- Carries two spray nozzles at the foot of an upright stem under a drone's arm.
- Datum: the stem's lower end, on its axis.
- Stem: 18 mm tube with a 3.4 mm cross hole 16 mm up, square to the line of the nozzles.
- Nozzles: 105 mm each side, hanging upright, with their shoulders about 18 mm below the datum. Below the shoulder they are 15 mm across for 24 mm. Each has an M10 x 1 stud, 8 mm long, that passes up through the part; a hose elbow screws onto it and needs at least 5 mm of thread.
- Load: 30 N by hand at either nozzle; the nozzles' own weight is small.
- Spray chemicals, sun and daily rinsing. Rinse water should run off.
- 800 a year; a small mould can be paid for.

With 800 a year and chemicals all round, a moulding in glass-filled nylon suits: it doesn't corrode, and one shot makes both arms, the socket and the eyes.

Each arm is an upside-down channel, 18 mm wide and about 18 mm deep, with 2.5 mm walls. The round back sheds liquid, and the open underside drains and lets the core out. An upward push of 30 N, 93 mm from the socket, gives 2.8 N m on about 300 mm³ of section: 9 MPa, far below what the material bears. A sideways knock also twists the open channel; that needs a load test.

The arms droop 12° from the socket to the eyes. The eyes are level, so the nozzles hang upright, and are 2.5 mm thick, which leaves 5.5 mm of stud for the elbow.

The socket is bored 18.2 mm at its floor and widens by 0.6° for release. The mould parts in a V along the open edge. The cross bolt's hole and its two flat spots are milled afterwards, which saves slides in the mould.

The socket drains through a slot in its floor, 4 mm wide. With a closed floor it is a cup 26 mm deep, and rinse water and spray that run down the stem stand in it. The slot runs from wall to wall, because the stem stands on the floor and would shut off a hole in the middle from the gap round it. A film still clings in that narrow gap until it dries. The slot lies along the line of the arms, so that the floor on each side of it still ties them together; the cores from above and below form it where they meet.

The part in build123d (millimetres):

```python
"""Spray yoke. The origin is on the stem's axis, 6 mm below the stem's lower end; the nozzles lie along X."""

import math
from build123d import *

CLEAR = {3: 3.4, 4: 4.5, 5: 5.5}
CORE_DRAFT = 0.6
YOKE_SPAN = 105
YOKE_DROOP = 12
YOKE_R = 9
YOKE_WALL = 2.5
YOKE_DRAFT = 1.5
YOKE_DRAIN = 4  # the width of the slot in the socket's floor
YOKE_SOCKET_D, YOKE_SOCKET_H, YOKE_FLOOR, YOKE_BOLT_Z, YOKE_BORE, YOKE_FLAT = 24, 32, 6, 22, 18.2, 11.5
EYE_D, EYE_RISE, EYE_HOLE, YOKE_SPOT_D = 21, 13, 10.3, 7
EYE_Z = round(EYE_RISE - YOKE_SPAN * math.tan(math.radians(YOKE_DROOP)), 1)
UP, DOWN = (0, 0, 1), (0, 0, -1)


def sin(degrees):
    return math.sin(math.radians(degrees))


def cos(degrees):
    return math.cos(math.radians(degrees))


def tan(degrees):
    return math.tan(math.radians(degrees))


def facing(origin, z, x=None):
    """The place at origin whose Z points that way."""
    return Location(Plane(origin=origin, x_dir=x, z_dir=z))


def outline(points, plane=Plane.XY):
    """A closed outline; a third number rounds that corner."""
    with BuildSketch(plane) as sketch:
        Polygon(*[p[:2] for p in points], align=None)
        for p in points:
            if len(p) > 2:
                fillet(sketch.vertices().sort_by_distance((*p[:2], 0))[0], p[2])
    return sketch.sketch


def turn(points, place=Location(), mode=Mode.ADD):
    """Revolves a half section (radius, z) about the Z of a place."""
    revolve(place * outline(points, Plane.XZ), Axis(place), mode=mode)


def prism(points, plane, length, both=False, mode=Mode.ADD):
    """Extrudes an outline along its plane's normal."""
    extrude(outline(points, plane), length, dir=plane.z_dir, both=both, mode=mode)


def pin(d, length, origin=(0, 0, 0), along=UP, mode=Mode.ADD):
    with Locations(facing(origin, along)):
        Cylinder(d / 2, length, align=(Align.CENTER, Align.CENTER, Align.MIN), mode=mode)


def hole(d, depth, origin=(0, 0, 0), along=DOWN):
    pin(d, depth, origin, along, Mode.SUBTRACT)


def cored(d, length, origin=(0, 0, 0), along=UP):
    """A moulded bore: d at its floor, and wider by the draft toward its mouth."""
    turn([(0, 0), (d / 2, 0), (d / 2 + length * tan(CORE_DRAFT), length), (0, length)], facing(origin, along), Mode.SUBTRACT)


def yoke_body(inset):
    """The yoke as a solid, so far under its skin: two round-backed arms, a boss between them and an eye at each end."""
    r, low, slope = YOKE_R - inset, -60, tan(YOKE_DRAFT)
    with BuildPart() as body:
        for side in (-1, 1):
            with BuildSketch(Plane(origin=(0, 0, 0), x_dir=(0, side, 0), z_dir=(side, 0, 0))):
                with BuildLine():
                    ThreePointArc((-r * cos(YOKE_DRAFT), r * sin(YOKE_DRAFT)), (0, r), (r * cos(YOKE_DRAFT), r * sin(YOKE_DRAFT)))
                    Polyline((r * cos(YOKE_DRAFT), r * sin(YOKE_DRAFT)), (r + 20 * slope, -20), (-r - 20 * slope, -20), (-r * cos(YOKE_DRAFT), r * sin(YOKE_DRAFT)))
                make_face()
            extrude(amount=YOKE_SPAN / cos(YOKE_DROOP), dir=(side * cos(YOKE_DROOP), 0, -sin(YOKE_DROOP)))
        if inset:
            hole(YOKE_BORE + 2 * inset, YOKE_SOCKET_H, (0, 0, YOKE_FLOOR - inset), UP)
        bosses = [(0, YOKE_SOCKET_D, YOKE_FLOOR if inset else YOKE_SOCKET_H), (-YOKE_SPAN, EYE_D, EYE_Z), (YOKE_SPAN, EYE_D, EYE_Z)]
        for x, d, top in bosses:
            turn([(0, low), (d / 2 - inset + (top - low) * slope, low), (d / 2 - inset, top - inset), (0, top - inset)], Pos(x, 0, 0))
    return body.part


def under_yoke(reach=150):
    """All that lies under the yoke's open edge."""
    with BuildPart() as room:
        prism([(0, -YOKE_R), (reach, -YOKE_R - reach * tan(YOKE_DROOP)), (reach, -reach), (-reach, -reach), (-reach, -YOKE_R - reach * tan(YOKE_DROOP))], Plane.XZ, reach, both=True)
    return room.part


drilled = True

with BuildPart() as yoke:
    add(yoke_body(0))
    add(yoke_body(YOKE_WALL), mode=Mode.SUBTRACT)
    add(under_yoke(), mode=Mode.SUBTRACT)
    cored(YOKE_BORE, YOKE_SOCKET_H, (0, 0, YOKE_FLOOR))
    with BuildSketch(Plane.XY.offset(YOKE_FLOOR)):  # the drain, from wall to wall, so that it also reaches the gap round the stem
        Circle(YOKE_BORE / 2)
        Rectangle(YOKE_SOCKET_D, YOKE_DRAIN, mode=Mode.INTERSECT)
    extrude(amount=2 * YOKE_WALL, dir=DOWN, mode=Mode.SUBTRACT)
    for side in (-1, 1):
        hole(EYE_HOLE, 2 * YOKE_WALL, (side * YOKE_SPAN, 0, EYE_Z))
    if drilled:
        for side in (-1, 1):
            hole(CLEAR[3], YOKE_SOCKET_D, (0, 0, YOKE_BOLT_Z), (0, side, 0))
            hole(YOKE_SPOT_D, YOKE_SOCKET_D, (0, side * YOKE_FLAT, YOKE_BOLT_Z), (0, side, 0))

result = yoke.part
```
